Two upright plates, with 216 mm between their inner faces, carry a 16 mm shaft that swings a pair of links. A clamp lever on the shaft's end pulls the links against the plates to lock a set height. Without support the plates would bow inward and the lock would go soft.

I need the piece that stands between them. Measured from the shaft's axis, each plate has a 20 mm hole, so only the face outside that can take load. The shaft turns through 56° inside the piece and must not rub hard. Allow 3 kN of squeeze. It hangs under a field machine in dust and rain. Three a year.

A plain tube round the shaft puts the support exactly where the clamp pulls. I take 6061-T6 aluminium, 25 mm outside with a 4 mm wall, which needs no paint.

- The 17 mm bore leaves 0.5 mm all round the 16 mm shaft, so the shaft turns freely, and the tube cannot drop far enough to miss its seat.
- The 25 mm outside leaves a 2.5 mm ring of contact round each 20 mm hole. That is about 175 mm², or 17 MPa at 3 kN. The tube itself sees 11 MPa.

Length is the one size that matters: 216 mm, with square ends. A short tube would let the plates bow before it bears. A saw cut alone is not sure to be that true, so the stock tube is sawn a millimetre or two long, then faced at both ends in a lathe to 216 mm and deburred. It has no other features.

The model, in build123d:

```python
"""Rocker spacer."""

from math import acos, radians, sin, tan
from build123d import *

CUT = Mode.SUBTRACT
ON = (Align.CENTER, Align.CENTER, Align.MIN)
CLEAR = {3: 3.4, 4: 4.5, 5: 5.5, 6: 6.6, 8: 9, 10: 11, 12: 13.5}
SINK = 2.24  # an ISO 10642 head's diameter over its thread's
DRILL_POINT = 118
LEAD_IN = 0.3
RAIL_X0 = -70
RAIL_W = 45
RAIL_X = RAIL_X0 + RAIL_W / 2
CHEEK = 12
ROLLER_REACH = 30.5
SIDE_X = RAIL_X - ROLLER_REACH - CHEEK  # the side plate's outer face
HEAD_X = 30
HANGER_HALF = HEAD_X - SIDE_X  # over the outer faces of both hanger plates
SPACER_D, SPACER_WALL, SPACER_L = 25, 4, 2 * (HANGER_HALF - CHEEK)  # takes the clamp's force between the hanger plates


def rounded_corner(before, corner, after, r):
    """Start, middle and end of the arc that rounds a corner."""
    a, b = (Vector(*before[:2]) - corner).normalized(), (Vector(*after[:2]) - corner).normalized()
    half = acos(a.dot(b)) / 2
    return corner + a * r / tan(half), corner + (a + b).normalized() * (r / sin(half) - r), corner + b * r / tan(half)


def outline(points, plane=Plane.XY):
    """A closed shape through (x, y), or (x, y, corner radius)."""
    corners = [rounded_corner(points[k - 1], Vector(*p[:2]), points[(k + 1) % len(points)], p[2]) if len(p) > 2 else [Vector(*p)] for k, p in enumerate(points)]
    with BuildSketch(plane) as shape:
        with BuildLine():
            for last, corner in zip(corners[-1:] + corners, corners):
                if (corner[0] - last[-1]).length > 1e-6:
                    Line(last[-1], corner[0])
                if len(corner) > 1:
                    ThreePointArc(*corner)
        make_face()
    return shape.sketch


def rod(d, z0, z1, at=(0, 0), mode=Mode.ADD):
    with Locations((*at, z0)):
        Cylinder(d / 2, z1 - z0, align=ON, mode=mode)


def drilled(h):
    """The drill's diameter, and how deep its full diameter goes."""
    if h.kind == "tap":
        return round((h.d - h.pitch + 0.001) * 10) / 10, h.depth + 3 * h.pitch * h.blind
    if h.kind == "ream":
        return h.d - (0.2 if h.d < 13 else 0.3), h.depth + 0.5 * h.blind
    return CLEAR[h.d] if h.kind == "sunk" else h.d, h.depth


def drill(holes):
    """Drilled, reamed, tapped and countersunk holes; threads stand at their major diameter."""
    for h in holes:
        core, deep = drilled(h)
        r = core / 2 if h.kind == "sunk" else h.d / 2
        wall = [(0, 0), (SINK * h.d / 2, 0), (r, r - SINK * h.d / 2)] if h.kind == "sunk" else [(0, 0), (r, 0)]
        if h.kind == "ream":
            wall = [(0, 0), (r + LEAD_IN, 0), (r, -LEAD_IN)]
        wall.append((r, -h.depth))
        if h.blind and deep > h.depth:
            wall += [(core / 2, -h.depth), (core / 2, -deep)]
        wall.append((0, -deep - h.blind * core / 2 / tan(radians(DRILL_POINT / 2))))
        tool = Solid.revolve(outline(wall, Plane.XZ).face(), 360, Axis.Z)
        with Locations(*(Plane(spot, z_dir=-h.along) for spot in h.spots)):
            add(tool, mode=CUT)


d = SPACER_D
wall = SPACER_WALL
length = SPACER_L
holes = ()

with BuildPart() as p:
    rod(d, 0, length)
    rod(d - 2 * wall, 0, length, mode=CUT)
    drill(holes)

result = p.part
```
